Design the beam of a robot's forearm, between an upright wrist housing of 140 mm diameter and an elbow hub of 180 mm diameter, 905 mm apart. Distances are from the wrist axis. The wrist end carries 0.8 kN including acceleration; beyond 585 mm the beam is braced. Cables run inside. On top it needs M32 x 1.5 threads for a gripper socket at 172 mm and a hose gland at 720 mm, exits for two motor leads with 20 mm plugs at 88 mm, and two M5 threads at 457 mm, 40 mm apart across the beam, for a valve. A 24 mm stop post passes right through at 780 mm. Fitters need a hand hole near the socket, with cover screws at 136 x 66 mm. An earth wire leaves one side at 585 mm for an M5 screw at 505 mm. A stop block passes 47 mm above the beam's middle. We build 100 a year.

I use S355 hollow section, 100 x 80 x 5 mm, sawn and coped round both hubs. The 80 mm height passes under the stop block with 7 mm to spare; the 100 mm width stiffens the arm against sideways swing.

At 585 mm, where the bracing ends, the moment is 800 x 0.585 = 468 N m. Over 40,600 mm³, allowing for the rounded corners, that is 11.5 N/mm². The free length sags about 0.16 mm under the same load.

The hand hole, 120 x 60 mm, goes in the underside at 155 mm. It takes out much of the bottom wall, but the moment there is less than half of that at the bracing, and the cover faces away from falling dust.

The 5 mm wall gives each M32 x 1.5 fitting three turns of thread. The lead exits are 22 mm, so a lead passes with its plug on. The stop post's hole goes through both walls, so that a blow is shared between top and bottom.

The model, in FreeCAD:

```python
"""Forearm tube."""

import math
import FreeCAD as App
import Part
from FreeCAD import Vector

ELBOW_X, FOREARM = -880, 905
WRIST_X = ELBOW_X - FOREARM
GLAND_THREAD = 32
FORE_EARTH_X = -1280
EARTH_PORT_X = -1200
HOSE_X = (-715, -1065)
HATCH = (120, 60)
HATCH_R = 12
HATCH_HOLES = (136, 66)
FORE_HATCH_X = -1630
HUB_D = 180
FORE_W = 100
FORE_H = 80
FORE_WALL = 5
FORE_R = 8
FORE_POST = 24
FORE_POST_R = 125
OUTLET_X, VALVE_X, VALVE_Y = -1613, -1328, (-20, 20)
LEAD_PORT, LEAD_X, LEAD_Y, EARTH_PORT = 22, 88, (0, 27), 12  # a lead's coupler plug passes its port
WRIST_D = 140
SIDES = (-1, 1)
DOWN, UP, INWARD = Vector(0, 0, -1), Vector(0, 0, 1), Vector(0, -1, 0)


def grid(dx, dy, z=0):
    return [Vector(a * dx / 2, b * dy / 2, z) for a in SIDES for b in SIDES]


def hole(d, depth, start, direction=DOWN):
    return Part.makeCylinder(d / 2, depth, start, direction)


def hand_hole(wall, start):
    cutters = [rounded_plate(HATCH, HATCH_R, wall).translated(start)]
    cutters += [hole(4, wall, start + p, UP) for p in grid(*HATCH_HOLES)]
    return cutters


def rounded_plate(size, r, thickness):
    w, h = size
    plate = Part.makeBox(w, h, thickness, Vector(-w / 2, -h / 2, 0))
    corners = [e for e in plate.Edges if abs(e.CenterOfMass.z - thickness / 2) < 1e-6]
    return plate.makeFillet(r, corners)


def box_section(w, h, wall, r, length):
    outer = rounded_plate((w, h), r, length)
    inner = rounded_plate((w - 2 * wall, h - 2 * wall), r - wall, length)
    return outer.cut(inner)


def cope_start(hub, width):
    """From a hub's axis to the sawn end of the tube that is coped round it, which keeps a land of 2."""
    return math.ceil(math.sqrt((hub / 2) ** 2 - (width / 2 - 2) ** 2))


FORE_ENDS = (cope_start(WRIST_D, FORE_W), FOREARM - cope_start(HUB_D, FORE_W))

# the section's width lies along y, its height along z and its length along x
tube = box_section(FORE_W, FORE_H, FORE_WALL, FORE_R, FORE_ENDS[1] - FORE_ENDS[0])
tube = tube.transformed(
    App.Placement(Vector(FORE_ENDS[0], 0, 0), App.Rotation(Vector(1, 1, 1), 120)).toMatrix()
)

for x, d in ((0, WRIST_D), (FOREARM, HUB_D)):
    hub = Part.makeCylinder(d / 2, FORE_H, Vector(0, 0, -FORE_H / 2))
    hub.rotate(Vector(0, 0, 0), Vector(0, 0, 1), 90)  # keeps the seam clear of the tube
    tube = tube.cut(hub.translated(Vector(x, 0, 0)))

cutters = []
for x in (HOSE_X[1], OUTLET_X):
    cutters.append(hole(GLAND_THREAD, FORE_WALL, Vector(x - WRIST_X, 0, FORE_H / 2)))
for y in LEAD_Y:
    cutters.append(hole(LEAD_PORT, FORE_WALL, Vector(LEAD_X, y, FORE_H / 2)))
for y in VALVE_Y:
    cutters.append(hole(5, FORE_WALL, Vector(VALVE_X - WRIST_X, y, FORE_H / 2)))  # M5, for the gripper's valve
cutters.append(hole(FORE_POST, FORE_H, Vector(FOREARM - FORE_POST_R, 0, FORE_H / 2)))
cutters += hand_hole(FORE_WALL, Vector(FORE_HATCH_X - WRIST_X, 0, -FORE_H / 2))
for x, d in ((EARTH_PORT_X, EARTH_PORT), (FORE_EARTH_X, 5)):
    cutters.append(hole(d, FORE_WALL, Vector(x - WRIST_X, FORE_W / 2, 0), INWARD))

result = tube.cut(cutters)
Part.show(result)
```
